- Closes the service opening in the top of a spraying drone's electronics bay.
- Datum: the opening's centre and the hub plate's upper face.
- The opening is 160 mm across. A soft foam ring lies round it, 162 mm across inside and 188 mm outside, 1.4 mm thick when squeezed.
- Eight M3 threads stand in the plate on a radius of 87 mm, the first at 22.5°, then every 45°.
- Screw heads 5.7 mm across stand on the plate on a radius of 101 mm; keep clear of them.
- Cable loops inside rise to 0.4 mm below the datum face, so nothing may reach down into the opening.
- It bears no load beyond the foam's pressure and handling.
- Spray mist and wash-down from above.
- 60 a year.

The lid has to press a foam ring evenly and keep water out, so a flat disc is enough. I rout it from 2 mm phenolic laminate, which doesn't corrode in spray and needs no finish.

At 190 mm across it overlaps the opening by 15 mm all round, which covers the foam and the screw circle. Its edge stays about 3 mm inside the screw heads on the 101 mm radius.

Eight 3.4 mm holes match the threads. They stand 67 mm apart, and 6.3 mm of laminate remains outside each. The underside is plain, so it stays 1.8 mm above the cable loops once the foam is squeezed.

The part in CadQuery (millimetres):

```python
"""Hub lid. z = 0 is its underside, 1.4 mm above the hub plate's upper face."""

import math
import cadquery as cq

CLEAR = {3: 3.4, 4: 4.5, 5: 5.5, 6: 6.6}
ARMS = [22.5 + 45 * k for k in range(8)]
THIN_T = 2
LID_D = 190
LID_SCREW_R = 87


def polar(r, angle):
    return r * math.cos(math.radians(angle)), r * math.sin(math.radians(angle))


LID_SCREWS = [polar(LID_SCREW_R, a) for a in ARMS]


def make_hub_lid():
    return (
        cq.Workplane("XY")
        .circle(LID_D / 2)
        .pushPoints(LID_SCREWS)
        .circle(CLEAR[3] / 2)
        .extrude(THIN_T)
    )


result = make_hub_lid()
```
